A warehouse robot carries pallets of one tonne. Each rear castor is bolted under a shelf beside the frame's side web, and this part braces the shelf's front edge. Heights count from the top of the base plate, widths from the web's outer face.

- Castor: pushes up with at most 4 kN. Its swivel axis is 81 mm out and 72 mm behind the shelf's front edge; its wheels trail that axis by 25 mm, and can swing to any side.
- Shelf: 12 mm thick, top at 87 mm, reaching 166 mm out.
- A ledge 30 mm wide runs along the web behind this part. A tie plate is screwed onto it at 140 mm and should be braced too.
- A battery pack is drawn out over this part. Its underside then passes at 120 mm, from 38 mm out.
- Everything else that it touches is welded steel, coated afterwards. Dry indoor use.
- 600 a year.

The castor tries to bend the shelf up about the web, most of all with its wheels swung outward: 4 kN x (81 + 25) mm = 424 N m. An upright plate across the shelf's front edge carries that best, because it can use the full height from base plate to tie plate.

It is laser cut from 6 mm S355, which welds to its neighbours and needs no bending. At the web it is 140 mm high. Even if it took the whole moment alone, the stress there would be 424,000 / (6 x 140² / 6) = 22 MPa.

The top is flat for 30 mm, level with the ledge, so the tie plate rests on it. Then the edge drops steeply, to 115 mm at 38 mm out, which lets the battery pass 5 mm above, but only 1.6 mm beside the steep edge. From there it slopes down to the shelf's top at the outer end. A window of 86 x 39 mm with 18 mm corners leaves a 20 mm band along the base plate.

The model, in CadQuery:

```python
"""Shelf gusset. Leads a rear castor's moment into the base plate and the tie plate; a pack is lifted out over its slope.
Drawn flat: x counts from the robot's middle, with the web's outer face at 184; y counts from the floor, with the top of the base plate at 30."""

import cadquery as cq

GROUND, BASE_T = 25, 5
FLOOR = GROUND + BASE_T
WEB_X = 178
WEB_T = 6
WEB_OUT = WEB_X + WEB_T
TIE_PLATE_Z = 170
LEDGE = (30, 12)
CASTOR_H = 105
SHELF_T = 12
SHELF_X = 350


def window(x0, y0, x1, y1, r):
    """An opening with round corners, as a solid to cut from the gusset."""
    return (
        cq.Workplane("XY")
        .center((x0 + x1) / 2, (y0 + y1) / 2)
        .rect(abs(x1 - x0), abs(y1 - y0))
        .extrude(WEB_T / 2, both=True)
        .edges("|Z")
        .fillet(r)
    )


SHELF_TOP = CASTOR_H + SHELF_T

ledge = WEB_OUT + LEDGE[0]
gusset = (
    cq.Workplane("XY")
    .polyline([
        (WEB_OUT, FLOOR),
        (SHELF_X, FLOOR),
        (SHELF_X, SHELF_TOP),
        (ledge + 50, SHELF_TOP + 8),
        (ledge + 8, SHELF_TOP + 28),
        (ledge, TIE_PLATE_Z),
        (WEB_OUT, TIE_PLATE_Z),
    ])
    .close()
    .extrude(WEB_T / 2, both=True)
    .cut(window(ledge + 26, FLOOR + 20, SHELF_X - 24, CASTOR_H - 16, 18))
)

result = gusset
```
